A belt conveyor of up to 120 kg is rolled through 800 mm gangways a few times a year, each end standing on a loose dolly; design the deck of the dolly under the drive end, 100 a year. From the deck's middle, four swivel castors sit underneath at 97.5 mm each way along the conveyor and 195 mm each way across it; their top plates are 85 mm along by 100 mm across, with four holes at 60 × 80 mm, and their wheels swing 80 mm round the pivot. Two loose feet, 80 mm along by 100 mm across, rest on top, centred 164.5 mm to the front and 140.5 mm to the rear, and bring half the conveyor's weight, 60 × 9.81 = 590 N, in a dry workshop with wood dust.

The deck only has to spread two feet over four castors, so I make it a flat board: 18 mm plywood, routed to 300 × 585 mm and painted.

- Length: the castor plates reach 97.5 + 42.5 = 140 mm from the middle, so 300 mm leaves 10 mm at each end.
- Width: wheels swung outward reach 195 + 80 = 275 mm. At 585 mm they stay under the board, where they catch nothing in a gangway.
- Thickness: if one foot took all 590 N midway between castors 195 mm apart, the moment is 590 × 195 / 4 = 28.8 N m. Over the foot's 100 mm that is 28,800 / 5,400 = 5.3 MPa, which is low for plywood.

Sixteen 4.5 mm pilot holes for the castors' tapping screws go 14 mm deep from below, so 4 mm of wood stays closed above them. The top is plain, because the feet only rest on it. Its edge is rounded by 3 mm and the corners by 8 mm.

The part in OpenSCAD (millimetres):

```openscad
// Head dolly deck.

$fn = 96;

SIDES = [-1, 1];  // both ways from the middle, along the conveyor (x) and across it (y)
CASTOR_HOLES = [80, 60];
DECK_T = 18;
DECK_CORNER_R = 8;
DECK_EDGE_R = 3;
PILOT_D = 4.5;  // for the castors' screws
PILOT_DEPTH = 14;
DECK_SIZE = [[300, 585], [320, 600]];
CASTOR_GRID = [[195, 390], [220, 460]];
k = 0;
eps = 0.01;

module grid(size) {
    for (i = SIDES, j = SIDES)
        translate([i * size[0] / 2, j * size[1] / 2, 0])
            children();
}

// Round post with its top edge rounded over
module corner_post() {
    rotate_extrude()
        polygon(concat(
            [[0, 0], [DECK_CORNER_R, 0]],
            [for (a = [0 : 3.75 : 90])
                [DECK_CORNER_R - DECK_EDGE_R + DECK_EDGE_R * cos(a),
                 DECK_T - DECK_EDGE_R + DECK_EDGE_R * sin(a)]],
            [[0, DECK_T]]
        ));
}

module board() {
    difference() {
        hull()
            grid([for (s = DECK_SIZE[k]) s - 2 * DECK_CORNER_R])
                corner_post();

        grid(CASTOR_GRID[k])
            rotate([0, 0, 90])
                grid(CASTOR_HOLES)
                    translate([0, 0, -eps])
                        cylinder(d = PILOT_D, h = PILOT_DEPTH + eps);
    }
}

board();
```
